Left wall of a screwdriving head's cover, 300 a year. It closes the side, carries the cover on the head's main plate and lets the motor's heat out.

Datum: main plate's lower front edge; y back, z up.
- A bent strip of 1.5 mm sheet forms front, top and back. Its outer faces are at y = -64, z = 340 and y = 109, with 3 mm corner radii. The front begins at z = -2, the back at z = 232. The wall is joined to its edges for good.
- The main plate's side has M3 threads at y = 5, z = 19, 149 and 280, and stands 0.5 mm inside the wall.
- From y = 10 backward, between z = 23 and 210, a wider plate is in the way. Further back, the beam and its fittings reach z = 216.
- The motor fills y = 30 to 86, z = 249 to 305.
- A 16 g vacuum filter sits outside on two M3 screws at y = -24, z = 305 and 331.

The cover comes off for service.

The wall is flat, so it is a laser-cut blank of 1.5 mm DC01 with no bends, welded to the strip and powder coated with it.

Its outline follows the strip's outer faces, so the seams lie on the corners and can be ground flush. Below z = 232 it stops at y = 9.5, half a millimetre short of the wider plate. Above that it runs back to y = 109 and closes the part over the beam. A 3 mm radius eases the inner corner between the two. The wider plate reaches 0.5 mm further out than the wall's inner face, so with the edge at y = 10 the powder coat alone would make them rub. At y = 9.5 there is room for about 0.1 mm of coat and the 0.2 mm that the wall can shift on its screws, with 0.2 mm left for cutting tolerance.

Three 3.4 mm holes meet the main plate's threads. The 0.5 mm gap takes paint and weld distortion, and sheet this thin springs in when the screws are tightened.

Ten slots of 32 by 4.5 mm, in two columns from z = 263 to 303, lie beside the motor. Together they open about 1,400 mm². Two more 3.4 mm holes, 26 mm apart, take the filter; it is light enough to hang on the bare sheet.

The model, in FreeCAD:

```python
"""Left head side, drawn flat: x is the brief's y, y is its z, and the outer face lies at z = 0."""

import FreeCAD as App
import Part
from FreeCAD import Vector

CLEAR = {3: 3.4, 4: 4.5, 5: 5.5, 6: 6.6}
SHEET = 1.5
HEAD_FRONT, HEAD_REAR, HEAD_BOTTOM, HEAD_TOP, HOOD_Z = -64, 109, -2, 340, 232
VENTS, VENT = [(y, 263 + 10 * k) for y in (37, 83) for k in range(5)], (32, 4.5)
HEAD_SCREWS_Z = (19, 149, 280)
FILTER_AT, FILTER_SCREWS = (-24, 318), 26
Z_PLATE_T = 10
SIDE_BACK = Z_PLATE_T - 0.5  # the lower rear edge, clear of the wider plate


def pair(span):
    return (-span / 2, span / 2)


def slot(x, y, length, width):
    r = width / 2
    h = length / 2 - r
    a, b = Vector(x - h, y - r, 0), Vector(x + h, y - r, 0)
    c, d = Vector(x + h, y + r, 0), Vector(x - h, y + r, 0)
    wire = Part.Wire([
        Part.LineSegment(a, b).toShape(),
        Part.Arc(b, Vector(x + h + r, y, 0), c).toShape(),
        Part.LineSegment(c, d).toShape(),
        Part.Arc(d, Vector(x - h - r, y, 0), a).toShape(),
    ])
    return Part.Face(wire).extrude(Vector(0, 0, SHEET))


def drilled(shape, points, d, depth):
    return shape.cut([Part.makeCylinder(d / 2, depth, Vector(*p), Vector(0, 0, -1)) for p in points])


def near(edges, *points):
    return [min(edges, key=lambda e: e.CenterOfMass.distanceToPoint(Vector(x, y, SHEET / 2))) for x, y in points]


def make_right_head_side():
    outline = Part.makePolygon([
        Vector(HEAD_FRONT, HEAD_BOTTOM, 0),
        Vector(SIDE_BACK, HEAD_BOTTOM, 0),
        Vector(SIDE_BACK, HOOD_Z, 0),
        Vector(HEAD_REAR, HOOD_Z, 0),
        Vector(HEAD_REAR, HEAD_TOP, 0),
        Vector(HEAD_FRONT, HEAD_TOP, 0),
        Vector(HEAD_FRONT, HEAD_BOTTOM, 0),
    ])
    side = Part.Face(outline).extrude(Vector(0, 0, SHEET))
    corners = [e for e in side.Edges if e.BoundBox.ZLength > SHEET / 2]
    side = side.makeFillet(2 * SHEET, near(corners, (HEAD_FRONT, HEAD_TOP), (HEAD_REAR, HEAD_TOP), (SIDE_BACK, HOOD_Z)))
    side = side.cut([slot(x, y, *VENT) for x, y in VENTS])
    return drilled(side, [(Z_PLATE_T / 2, z, SHEET) for z in HEAD_SCREWS_Z], CLEAR[3], SHEET)


side = make_right_head_side()
side = drilled(side, [(FILTER_AT[0], FILTER_AT[1] + z, SHEET) for z in pair(FILTER_SCREWS)], CLEAR[3], SHEET)

result = side
Part.show(result)
```
